A toy robot rolls on powered feet. This piece closes the right foot from below and forms the lower half of its gear case. Datum: axle height, 14 mm above the floor; x across, y straight ahead.

- Axles, Ø2, x −16 to 8: at y = 37.5 and −24.5. Each has a wheel Ø28 × 10 at x = −7.8.
- Gear pins, Ø2 × 12: at y = 12.5 (from x = 2.4) and 25 (from −1).
- Gears: up to Ø20.6, toothed over x 8.1 to 11.7 (at y = 0), 5.1 to 11.7 (at 12.5), 1.7 to 8.3 (at 25) and 1.9 to 4.9 (at 37.5).
- Motor on y = 0: x −22 to 3, 20.1 mm high and 15.1 wide. Its boss, Ø6.1, stands out 1.6 mm at x = 3, and its terminals 3 mm at the other end.
- The upper case has screw holes at (3.4, −19.8), (−17.8, −21), (−17.8, 34) and (12.5, 43).
- The foot's shell turns out 20°. Its opening is 105 × 58 mm, centred at (−6.7, 6.6), and ribs inside it press down 7.1 mm above the floor. The ribs, 1.6 mm wide, stand in pairs along the foot: 37.5 mm behind that centre, 0.5 mm ahead of it and 30.5 mm ahead. They start 24, 29 and 26 mm to each side of the foot's centre line.
- Load on the foot: 60 N. The underside must clear the floor by 1.5 mm.

100,000 a year.

The foot's shell presses down on this piece, while the axles push up against the upper case. The four screws tie the two together and carry 15 N each on average, so their bosses stand close to the ends of the axles.

Height is scarce. The plate is 1.5 mm thick and starts 1.8 mm above the floor, which puts its upper face 10.7 mm below the axles. The gears reach down 10.3 mm, so the plate itself is the floor of the gear case, with 0.4 mm to spare. Walls of 1.4 to 1.6 mm rise from it round gears and motor, and posts carry the half-round seats of pins and axles.

The case runs straight ahead inside an outline that turns out with the foot. A ledge round the rim, 5.5 to 7 mm above the floor, meets the shell's ribs. It reaches 3.5 mm beyond the opening, so that the heel ribs rest on 1.6 mm, or 1.35 mm when the side play of 0.25 mm is taken up. With a reach of 2.5 mm it would catch them by only 0.5 mm, and the play can halve that, which is too little to carry the foot's load safely. Two windows, 10.8 by 21 mm, let the wheels through.

All of it leaves an injection mould in one straight pull, in ABS.

The model, in CadQuery:

```python
"""Right sole."""

import math
import cadquery as cq

DRAFT = 1.5  # skins
SLIGHT = 0.6  # draft of ribs, bosses and bores
BOSS_D = 5.5
PILOT_D = 2.15
MODULE = 0.5
PINION_TEETH = 10
WHEEL_TEETH = 40
WHEEL_WIDE = 3
PINION_WIDE = 3.6
GEAR_GAP = 0.4
LEVEL = WHEEL_WIDE + GEAR_GAP  # from one wheel to the next
CENTRES = MODULE * (PINION_TEETH + WHEEL_TEETH) / 2
PIN_D = 2
PIN_LONG = 12
MOTOR_D = 20.1
MOTOR_FLATS = 15.1
MOTOR_LONG = 25
MOTOR_BOSS_D = 6.1
CASE_WALL = 1.6
GEAR_ROOM = 10.7
MOTOR_X = -3  # the can's front, in a gear case; the axes lie along x and the train runs along y
FIRST_WHEEL_X = -11.7
TOE_OUT = 20
SOLE, SOLE_Z, SOLE_THICK, SOLE_LEDGE, SOLE_LAP = (-31, 74, 29), 1.8, 1.5, 5.5, 3.5  # the lap bears the shell's ribs, least at the heel
TYRE_D = 28
ROLLER_WIDE = 10
ROLLER_X = 7.8
AXLE_LONG = 24
IDLER_Y = -24.5
TRUCK_AT = (21, -1)
FOOT_AXES = (0, CENTRES, 2 * CENTRES, 3 * CENTRES)
FOOT_CASE_SCREWS = ((-3.4, -19.8), (17.8, -21), (17.8, 34), (-12.5, 43))


def cos(angle):
    return math.cos(math.radians(angle))


def tan(angle):
    return math.tan(math.radians(angle))


def arch(x0, x1, high, full0, full1):
    """Half a section in the XY plane: from x0 over the crown to x1, leaning in by the draft."""
    mid, sides, ways = (x0 + x1) / 2, [], []
    for foot, full in ((x0, full0), (x1, full1)):
        poles = [
            cq.Vector(foot, 0, 0),
            cq.Vector(foot + math.copysign(full * high * tan(DRAFT), mid - foot), full * high, 0),
            cq.Vector(mid + (foot - mid) * (full0 + full1) / 2, high, 0),
            cq.Vector(mid, high, 0),
        ]
        sides.append([
            sum((p * (math.comb(3, i) * t**i * (1 - t) ** (3 - i)) for i, p in enumerate(poles)), cq.Vector())
            for t in (0, 0.25, 0.5, 0.75, 1)
        ])
        ways.append((poles[1] - poles[0]) * 0.75)
    return cq.Edge.makeSpline(
        sides[0] + sides[1][-2::-1], tangents=[ways[0], ways[1] * -1], parameters=list(range(9)), scale=False
    )


def outline(corners, grow=0, z=0):
    """A closed wire through corners (x, y), moved outward by grow."""
    points, moved = [cq.Vector(x, y, z) for x, y in corners], []
    hand = math.copysign(1, sum(a.cross(b).z for a, b in zip(points, points[1:] + points[:1])))
    for k, point in enumerate(points):
        come = (point - points[k - 1]).normalized()
        go = (points[(k + 1) % len(points)] - point).normalized()
        turn = math.degrees(math.atan2(come.cross(go).z, come.dot(go)))
        moved.append(point + (come + go).normalized().cross(cq.Vector(0, 0, hand)) * (grow / cos(turn / 2)))
    return cq.Wire.makePolygon(moved, close=True)


def prism(corners, z0, z1, draft=SLIGHT, grow=0):
    """The outline at z0, carried to z1: it widens by the draft, or narrows if that is negative."""
    return cq.Solid.makeLoft(
        [outline(corners, grow, z0), outline(corners, grow + abs(z1 - z0) * tan(draft), z1)], True
    )


def oblong(x0, x1, y0, y1):
    return (x0, y0), (x1, y0), (x1, y1), (x0, y1)


def post(at, d, z0, z1, draft=SLIGHT):
    """A round boss or hole, d across at z0: it widens toward z1 by the draft, or narrows if that is negative."""
    high = abs(z1 - z0)
    return cq.Solid.makeCone(
        d / 2, d / 2 + high * tan(draft), high, cq.Vector(*at, z0), cq.Vector(0, 0, math.copysign(1, z1 - z0))
    )


def groove(d, x0, x1, y):
    """A round seat along x, in the parting plane."""
    plane = cq.Plane(origin=(x0, y, 0), xDir=(0, 0, 1), normal=(1, 0, 0))
    return cq.Workplane(plane).circle(d / 2).extrude(x1 - x0).val()


def wheel_x(stage):
    """Where a stage's wheel begins along its pin."""
    return FIRST_WHEEL_X + stage * LEVEL


def left_wall(axes):
    """The stepped side of a train's room, seen along the pull: each wheel has a wall at its back."""
    corners = [(wheel_x(0) - 0.7, -4.2)]
    for stage, y in enumerate(axes[1:-1]):
        corners += [(corners[-1][0], y + GEAR_ROOM), (wheel_x(stage + 1) - GEAR_GAP, y + GEAR_ROOM)]
    return corners


def foot_room():
    left, step, end = left_wall(FOOT_AXES), FOOT_AXES[2] - 3.7, FOOT_AXES[-1] + GEAR_ROOM
    near, far = MOTOR_X - CASE_WALL, wheel_x(2) + WHEEL_WIDE + 0.6
    return (near, -4.2), (near, step), (far, step), (far, end), (left[-1][0], end), *left[::-1]


MOTOR_ROOM = oblong(MOTOR_X - 0.05, MOTOR_X + MOTOR_LONG + 0.15, -MOTOR_FLATS / 2 - 0.12, MOTOR_FLATS / 2 + 0.12)
MOTOR_HIGH = MOTOR_D / 2 + 0.1


def pin_x(stage):
    return wheel_x(stage) + (WHEEL_WIDE + PINION_WIDE - PIN_LONG) / 2


def case_rooms(room, deep, axes):
    """The rooms of gears and motor, the seats of the motor's boss and the pins, and the way to the motor's terminals."""
    end = MOTOR_X + MOTOR_LONG
    return [
        prism(room, 0, -deep, -SLIGHT),
        prism(MOTOR_ROOM, 0, -MOTOR_HIGH, -SLIGHT),
        groove(MOTOR_BOSS_D + 0.1, MOTOR_X - 2, MOTOR_X + 1, 0),
        prism(oblong(end - 1, end + 6, -3.25, 3.25), 0, 1.5 - MOTOR_HIGH, -SLIGHT),
        *(
            groove(PIN_D + 0.04, pin_x(stage) - 0.1, pin_x(stage) + PIN_LONG + 0.1, y)
            for stage, y in enumerate(axes[1:-1])
        ),
    ]


AXLES = (FOOT_AXES[-1], IDLER_Y)
AXLE_X = ROLLER_X + ROLLER_WIDE / 2 + 3.2 - AXLE_LONG
TRUCK_IN_FOOT = cq.Location((*TRUCK_AT, TYRE_D / 2), (0, 0, 1), -TOE_OUT - 90) * cq.Location(
    (-ROLLER_X, -sum(AXLES) / 2, 0)
)


def tyre_way(y, reach):
    return oblong(ROLLER_X - ROLLER_WIDE / 2 - 0.4, ROLLER_X + ROLLER_WIDE / 2 + 0.4, y - reach, y + reach)


def axle_seats():
    return [groove(PIN_D + 0.1, AXLE_X - 0.2, AXLE_X + AXLE_LONG + 0.2, y) for y in AXLES]


def sole_plate(z0, z1, grow):
    """The sole's outline between two heights above the floor, widening upward."""
    def plan(z):
        out = grow + (z - z0) * tan(DRAFT)
        half = arch(SOLE[0] - out, SOLE[1] + out, SOLE[2] + out, .6, .68).translate(cq.Vector(0, 0, z))
        return cq.Wire.assembleEdges([half, half.mirror("XZ")])
    return cq.Solid.makeLoft([plan(z0), plan(z1)], True)


def make_left_sole():
    """Its upper side is the lower half of the gear case."""
    floor = SOLE_Z + SOLE_THICK - TYRE_D / 2
    ends = [(x, y) for stage, y in enumerate(FOOT_AXES[1:-1]) for x in (pin_x(stage) + 0.6, pin_x(stage) + PIN_LONG - 0.6)]
    ends += [(x, y) for y in AXLES for x in (AXLE_X + 0.6, AXLE_X + AXLE_LONG - 0.8)]
    ends += [(ROLLER_X - ROLLER_WIDE / 2 - 2.2, y) for y in AXLES]

    walls = (
        cq.Workplane("XY")
        .newObject([
            prism(foot_room(), 0, floor, SLIGHT, CASE_WALL),
            prism(MOTOR_ROOM, 0, floor, SLIGHT, CASE_WALL - 0.2),
            *(post(at, 4.4, 0, floor) for at in ends),
            *(post(at, BOSS_D, 0, floor) for at in FOOT_CASE_SCREWS),
        ])
        .combine()
    )
    rooms = case_rooms(foot_room(), GEAR_ROOM + 0.01, FOOT_AXES) + axle_seats()
    walls = walls.cut(cq.Workplane("XY").newObject(rooms))
    pilots = [post(at, PILOT_D, 0, floor, -SLIGHT) for at in FOOT_CASE_SCREWS]
    walls = walls.cut(cq.Workplane("XY").newObject(pilots))

    tray = (
        cq.Workplane(obj=sole_plate(SOLE_Z, SOLE_LEDGE + 0.5, -0.2))
        .union(sole_plate(SOLE_LEDGE, SOLE_LEDGE + SOLE_THICK, SOLE_LAP))
        .cut(sole_plate(SOLE_Z + SOLE_THICK, SOLE_LEDGE + 2 * SOLE_THICK, -0.2 - SOLE_THICK))
    )
    sole = cq.Workplane(obj=tray.val().moved(TRUCK_IN_FOOT.inverse)).union(walls)
    for y in AXLES:
        sole = sole.cut(prism(tyre_way(y, 10.5), floor - 2, 1))
    return sole


result = make_left_sole().mirror("YZ")
```
